On top of a robot's shoulder is the hatch through which its drives are serviced. It needs a lid that keeps out grinding coolant, which lands on it from above and stands there.

Everything is centred on the opening, which is 163 × 94 mm. Round it is a milled face of 187 × 118 mm, and nothing may reach beyond that. The face has twelve M4 threads: five along each long side, 43.5 mm apart and 52.5 mm from the centre line, and one in the middle of each short side, 87 mm from the centre. A nitrile gasket, 1 mm thick as cut, lies between and should stay squeezed by at least a tenth everywhere, also midway between screws. There is no other load. 400 a year.

Water that stands on a lid finds the place where the gasket is pressed least, which is midway between two screws. Stiffness there sets the design.

I use flat S235, 4.76 mm thick, laser-cut and painted. Stiffness grows with the cube of thickness, so it is about nine times as stiff as a 2.28 mm sheet. I expect the squeeze to stay between 12 and 18%, which a leak test must confirm.

The lid is 185 × 116 mm with 5 mm corners. That covers the opening by 11 mm all round, and the screws run down the middle of this band, 5.5 mm from each edge. It also stays 1 mm inside the milled face, so the whole gasket lies on machined metal.

The twelve holes are 4.5 mm. A flat plate needs no bending or milling.

CAD program (build123d, mm):

```python
"""Shoulder lid. Its underside is z = 0. The centre of the opening lies at x = -26.5, y = 0, since x counts from the robot's upright first axis."""

import math
from build123d import *

THICK_LID = 4.76
CLEARANCE = {3: 3.4, 4: 4.5, 5: 5.5, 6: 6.6, 8: 8.4, 10: 11}  # ISO 273, medium; that for M8 is of the fine series
HATCH = (-108, 55, -47, 47)
HATCH_RIM = 11
HATCH_PITCH = (43.5, 52.5)  # of the twelve screws all round its lid


def oblong(u0, u1, v0, v1, r):
    return [(u0 + r, v0 + r, r), (u1 - r, v0 + r, r), (u1 - r, v1 - r, r), (u0 + r, v1 - r, r)]


def normals(circles):
    """The outward normal of the tangent from each circle to the next."""
    found = []
    for (u, v, r), (u2, v2, r2) in zip(circles, circles[1:] + circles[:1]):
        angle = math.atan2(v2 - v, u2 - u) - math.acos((r - r2) / math.hypot(u2 - u, v2 - v))
        found.append(Vector(math.cos(angle), math.sin(angle)))
    return found


def outline(circles):
    """The face inside a band of arcs and tangents laid anticlockwise round the circles."""
    sides, edges = normals(circles), []
    for k, (u, v, r) in enumerate(circles):
        u2, v2, r2 = circles[(k + 1) % len(circles)]
        centre, before, after = Vector(u, v), sides[k - 1], sides[k]
        turn = math.atan2(before.cross(after).Z, before.dot(after))
        half = math.degrees(turn % math.tau if r > 0 else turn) / 2
        edges.append(Edge.make_three_point_arc(centre + before * r, centre + before.rotate(Axis.Z, half) * r, centre + after * r))
        edges.append(Edge.make_line(centre + after * r, Vector(u2, v2) + after * r2))
    return Face(Wire(edges))


HATCH_LID = oblong(HATCH[0] - HATCH_RIM, HATCH[1] + HATCH_RIM, HATCH[2] - HATCH_RIM, HATCH[3] + HATCH_RIM, 5)
HATCH_SCREWS = [((HATCH[0] + HATCH[1]) / 2 + i * HATCH_PITCH[0], j * HATCH_PITCH[1]) for i in range(-2, 3) for j in (-1, 0, 1) if j or abs(i) == 2]
circles = HATCH_LID
screws = HATCH_SCREWS
thickness = THICK_LID

with BuildPart() as piece:
    with BuildSketch():
        add(outline(circles))
        with Locations(*screws):
            Circle(CLEARANCE[4] / 2, mode=Mode.SUBTRACT)
    extrude(amount=thickness)

result = piece.part
```
